The round tower of a lab robot needs the rear half of its cover. Heights count from the cover's foot, x forward from the tower's axis.

The front half meets it at x = 0 with a 0.5 mm seam. There the front half's outside has a radius of 88 mm up to 375 mm, then a 45° bevel, and a roof at 386.5 mm. A flat, 16 mm wide strap is bonded behind the seam, and two bosses are bonded inside the back at heights of 99.5 and 264.5 mm. The strap reaches a radius of 84.8 mm; the bosses, which are screwed to the frame, 84.85 mm.

Inside, a motor stands up to 380.5 mm and back to x = -54 mm, and cables reach a radius of 82 mm.

Plates get spilled on it, and it is wiped with 70% ethanol. We build 400 a year, with 25,000 euros for all the machine's tooling.

A half tube nearly 390 mm tall, at 400 a year and with little money for tools, suits thermoforming. The shell is ABS, pressure-formed into a hollow tool, trimmed at seam and foot, and painted.

It has one 3 mm wall throughout, as formed sheet needs. Outside, its 88 mm radius continues the front half. Inside, 85 mm leaves 0.15 mm for the adhesive on the bosses. Behind the round wall the flat strap has 0.2 mm at its edges and nearly 0.6 mm at the seam, so its adhesive must fill that gap.

The half-round wall opens towards the seam, so it needs no added draft. A level roof would drag, so it falls 1.2° from the seam, about 1.6 mm by the time it meets the bevel at the back. It still passes 1.9 mm above the motor's rear edge.

The edge stops 0.25 mm short of the middle, which is half the seam.

There isn't a single hole. The bosses take the screws from inside, so the back has nothing for liquid to enter by and wipes clean.

CAD program (CadQuery, mm):

```python
"""Rear shell."""

from math import radians, tan
import cadquery as cq

TOWER_D = 176
TOWER_H = 386.5
TOWER_CHAMFER = 11.5
SHELL_WALL = 3
SEAM = 0.5
ROOF_DRAFT = 1.2  # the top falls away from the seam


def tower_body(inset, bottom):
    """The tower's outside, or with an inset its inside, as the rear shell has it."""
    radius, top = TOWER_D / 2 - inset, TOWER_H - inset
    rim = TOWER_H - TOWER_CHAMFER - inset * tan(radians(22.5))
    fall = TOWER_D * tan(radians(ROOF_DRAFT))
    tower = (
        cq.Workplane("XZ")
        .polyline([(0, bottom), (radius, bottom), (radius, rim), (radius - 20, rim + 20), (0, rim + 20)])
        .close()
        .revolve(360, (0, 0, 0), (0, 1, 0))
    )
    under_roof = (
        cq.Workplane("XZ")
        .polyline([(-TOWER_D, bottom - 10), (TOWER_D, bottom - 10), (TOWER_D, top + fall), (-TOWER_D, top - fall)])
        .close()
        .extrude(TOWER_D, both=True)
    )
    return tower.intersect(under_roof)


rear = cq.Workplane("YZ", origin=(-SEAM / 2, 0, 0)).rect(2 * TOWER_D, 3 * TOWER_H).extrude(-TOWER_D)

result = tower_body(0, 0).cut(tower_body(SHELL_WALL, -5)).intersect(rear)
```
